Water must not get in between the shoulder's metal barrel and the plastic cover on top of it. The barrel is 112 mm outside and 102 mm inside, and is cut off on a plane that rises 0.36 across it; the cover's rim matches. Screwed down, the two stand 1.8 mm apart, give or take a few tenths, because the cover stops on a stack of posts. One light M3 screw on the axis provides all the force.

Four ribs of the cover reach down inside the barrel, to a radius of 50.6 mm. Nothing may show outside. The joint is opened for service and closed again, and sees milk, cleaning water and hose jets. Quantity: 500 a year.

Height errors of a few tenths and one small screw rule out a hard rubber ring. Closed-cell foam 3 mm thick is squeezed to 1.8 mm, by 40 %. It stays tight if the gap grows a little, and needs little force.

A slanted cut through a round barrel is an ellipse, longer than wide by a factor of √(1 + 0.36²) = 1.063. The gasket is therefore 118.6 by 111.6 mm outside and 109.7 by 103.2 mm inside. A round ring would fall about 3.5 mm short at each end of a 5 mm wall.

The outer edge stays 0.2 mm inside the barrel's on the short axis, so it doesn't stick out. The inner edge clears the cover's ribs by 1 mm there. As drawn, though, the foam does show: nothing covers the joint, and it is seen all round as a line 1.8 mm wide. Before the cover is made, its rim must get an outer lip, 1.5 mm thick, that hangs 3 mm down and stays 0.5 mm clear of the barrel; the rim must stand out 2 mm from the barrel to carry it. Along the barrel the joint measures 1.8 × 1.063 = 1.9 mm, so the lip reaches 1.1 mm past it, and still hides it when the posts stack a few tenths high. A flat shape with two plain outlines suits a steel-rule die.

The model, in build123d:

```python
"""Base gasket."""

import math
from dataclasses import dataclass
from typing import NamedTuple
from build123d import *

SHOULDER_HEIGHT = 138
J1_SEAM = 56.5  # above the table
J2_SEAM = 98  # from J1 to the J2 seam, and from J4 to the J3 seam
FRICTION_SHIM = 0.15  # on both faces of the hub, whose screws alone would slip
EDGE = 0.3  # broken edge
SEAL_GAP = 2  # at a moving seam


class Ring(NamedTuple):
    """A bought bearing or seal."""
    bore: float
    d: float
    width: float


class Bolts(NamedTuple):
    """A circle of screws."""
    d: float
    length: float
    count: int
    circle: float
    first: float = 0


@dataclass(frozen=True)
class Drive:
    """z runs from the seam at the output into the housing; x points to the housing's neck."""
    tag: str
    case_d: float
    spigot_d: float
    spigot_length: float
    neck_bore: float
    flange_recess: tuple  # diameter, depth
    hub_shoulder_d: float
    hub_fillet: float  # at the root of that shoulder; 0 leaves it to the tool's nose
    main_bearing: Ring
    roller_circle: float
    outer_clamp_d: float
    output_seal: Ring
    gear: str
    spline_d: float
    spline_width: float
    tooth_circle: float
    cup_length: float
    boss: tuple  # flexspline's diameter, thickness, bore
    motor_d: float
    rotor_seal: Ring
    front_bearing: Ring
    rear_bearing: Ring
    spring_waves: int  # of the wave spring that preloads it
    spring_free: float  # that spring's free height
    stator: Ring
    winding: float  # height of an end winding
    rotor_bore: float
    tube_seal: Ring
    tube_bearing: Ring
    shaft_flats: float
    brake_d: float
    brake_length: float
    encoder_d: float
    mount: Bolts
    tie: Bolts
    spline: Bolts
    flex: Bolts
    flange: Bolts
    cam: Bolts
    brake: Bolts
    radial: Bolts
    dowel_r: float
    motor_torque: float
    amps: float
    wire_d: float
    brake_torque: float
    rated: float
    peak: float

    bearing_z = property(lambda m: CASE_FRONT + m.output_seal.width + 1)
    seat_z = property(lambda m: m.flange_recess[1] - SEAL_GAP - m.spigot_length)
    hub_z = property(lambda m: m.bearing_z + PILOT)
    nose_z = property(lambda m: m.hub_z - FRICTION_SHIM)
    bearing_end = property(lambda m: m.bearing_z + m.main_bearing.width)
    case_joint = property(lambda m: m.bearing_end + CASE_PILOT)
    cup_z = property(lambda m: m.bearing_end + HUB_SHOULDER)
    hub_end = property(lambda m: m.cup_z + m.boss[1] - 0.5)
    spline_z = property(lambda m: m.cup_z + m.cup_length)
    motor_z = property(lambda m: m.spline_z + m.spline_width)
    motor_face = property(lambda m: m.motor_z + m.spline.d + 0.5)
    motor_joint = property(lambda m: m.motor_face + MOTOR_SPIGOT)
    mount_z = property(lambda m: m.motor_joint + MOTOR_FLANGE)
    mount_head_z = property(lambda m: m.mount_z + 2 * m.mount.d - m.mount.length)
    tie_head_z = property(lambda m: m.mount_z - TIE_TIP - m.tie.length)
    shaft_z = property(lambda m: m.motor_z)
    cam_z = property(lambda m: m.shaft_z - m.cam.length / 2)
    tube_seal_z = property(lambda m: m.cam_z - m.cam.d - 0.5)
    front_z = property(lambda m: m.motor_z + m.rotor_seal.width + LIP)
    floor_z = property(lambda m: m.front_z + m.front_bearing.width)
    stator_z = property(lambda m: m.floor_z + 1 + m.winding)
    stator_end = property(lambda m: m.stator_z + m.stator.width)
    shield_z = property(lambda m: m.stator_end + m.winding + 1 + MOTOR_PILOT)
    brake_z = property(lambda m: m.shield_z + LIP)
    rear_z = property(lambda m: m.brake_z - LIP - WAVE_SPRING - m.rear_bearing.width)
    brake_hub_z = property(lambda m: m.brake_z + 0.5)
    brake_end = property(lambda m: m.brake_z + m.brake_length)
    reader_z = property(lambda m: m.brake_end + 2)
    rotor_ring_z = property(lambda m: m.reader_z + (READER[2] - ENCODER_RING) / 2)
    output_ring_z = property(lambda m: m.rotor_ring_z + READER[2])
    roof_z = property(lambda m: m.reader_z + 2 * READER[2])
    roof_top = property(lambda m: m.roof_z + ROOF)
    tube_end = property(lambda m: m.roof_z + m.tube_bearing.width + EDGE)
    board_z = property(lambda m: m.roof_top + BOARD_POST)
    board_top = property(lambda m: m.board_z + BOARD_THICK)
    tube_d = property(lambda m: m.tube_bearing.bore)
    shaft_bore = property(lambda m: m.tube_seal.bore + (2 if m.tube_d > 15 else 1))
    wall_r = property(lambda m: (m.motor_d + m.stator.d) / 4)
    encoder_seat = property(lambda m: math.floor(m.shaft_flats - 0.5))
    reader_r = property(lambda m: m.encoder_d / 2 + READ_GAP + READER[1] / 2)
    saddle_x = property(lambda m: m.motor_d / 2 - 1)
    saddle_z = property(lambda m: m.brake_z + SADDLE_FLAT - SADDLE[0] / 2 - 0.5)
    band_r = property(lambda m: m.case_d / 2 + BAND_THICK)
    pass_d = property(lambda m: m.motor_d + 2)
    lead_way_r = property(lambda m: m.pass_d / 2 + LEAD_WAY[1] - LEAD_WAY[0] / 2)


CASE_FRONT = 0.5
PILOT, CASE_PILOT, MOTOR_PILOT = 2, 5, 3  # of the flange in the inner ring, of the gear case in the bearing case, and of the end shield in the motor case
MOTOR_SPIGOT, MOTOR_FLANGE = 4.5, 5  # of the motor case, in the gear case and behind it
TIE_TIP = 0.8  # from the tips of the screws that tie a drive together to the housing's web
HUB_SHOULDER = 4.7  # at J1 its root bears 140 MPa with the rated load at full reach, and 225 at J2's peak torque
LIP = 1.5
WAVE_SPRING = 1
LEAD_WAY = (20, 4.5)  # diameter and depth of the two scallops that let a drive's leads through its housing's web
READER, READ_GAP = (22, 10, 4), 0.3
ENCODER_RING = 3
ROOF = 5
BAND_THICK = 3.5
LARGE = Drive(
    "Large", case_d=102, spigot_d=90, spigot_length=14, neck_bore=74, flange_recess=(52, 4), hub_shoulder_d=56, hub_fillet=0.6,
    main_bearing=Ring(50, 80, 13), roller_circle=64, outer_clamp_d=70, output_seal=Ring(55, 63, 5),
    gear="high-torque cup component set 25, boss bored to 24, 87 N m at 2000 rpm, 140 N m mean, 204 N m peak",
    spline_d=85, spline_width=10, tooth_circle=63.5, cup_length=21.8, boss=(40, 5.3, 24),
    motor_d=82, rotor_seal=Ring(40, 47, 4), front_bearing=Ring(35, 47, 7), rear_bearing=Ring(30, 37, 4), spring_waves=4, spring_free=2.5,
    stator=Ring(51, 70, 30), winding=4, rotor_bore=40, tube_seal=Ring(21, 40, 7), tube_bearing=Ring(20, 27, 4),
    shaft_flats=27.5, brake_d=66, brake_length=13, encoder_d=44,
    mount=Bolts(4, 70, 12, 92, 15), tie=Bolts(3, 60, 2, 92, 90), spline=Bolts(4, 16, 12, 75), flex=Bolts(4, 16, 8, 32),
    flange=Bolts(5, 30, 8, 40, 22.5), cam=Bolts(3, 10, 4, 29), brake=Bolts(3, 12, 3, 57, 30), radial=Bolts(4, 12, 20, 102),
    dowel_r=20.5, motor_torque=2, amps=11.5, wire_d=2, brake_torque=2, rated=140, peak=204)
BOARD_THICK = 1.6
BOARD_POST = 2.5  # over the carrier's roof
SADDLE = (13, 9, 5)
SADDLE_FLAT = 17  # on the carrier's skirt, from its rim


@dataclass(frozen=True)
class Housing:
    drive: Drive
    mouth: float
    mouth_r: float
    r: float
    seam: float  # of the cap, on the axis
    slope: float  # of that seam, rising toward the neck
    neck_z: float
    neck_x: float
    neck_r: float
    flare: float  # of the neck at its end, toward the mouth
    blend: tuple  # where the neck runs out on the barrel: z in front, z behind, degrees to each side
    mates: Drive
    socket: bool  # else the neck ends in a spigot
    web_r: float
    neck_wall: float = 7  # at its end; more where the neck has a waist
    gasket: float = 2  # under the cap, as fitted


WALL = 5
GASKET = 3
SHOULDER = Housing(LARGE, 14, 55, 56, 115, 0.36, SHOULDER_HEIGHT - J1_SEAM, J2_SEAM - SEAL_GAP - LARGE.spigot_length, LARGE.band_r, 0, (19, 133, 78), LARGE, True, 55, 10, 1.8)


def gasket_radii(h):
    """Half length and half width, outside and inside."""
    return [(r * math.hypot(1, h.slope), r) for r in (h.r - 0.2, h.r - WALL + 0.6)]


def flat_gasket(outside, inside):
    with BuildPart() as gasket:
        with BuildSketch():
            Ellipse(*outside)
            Ellipse(*inside, mode=Mode.SUBTRACT)
        extrude(amount=GASKET)
    return gasket.part


result = flat_gasket(*gasket_radii(SHOULDER))
```
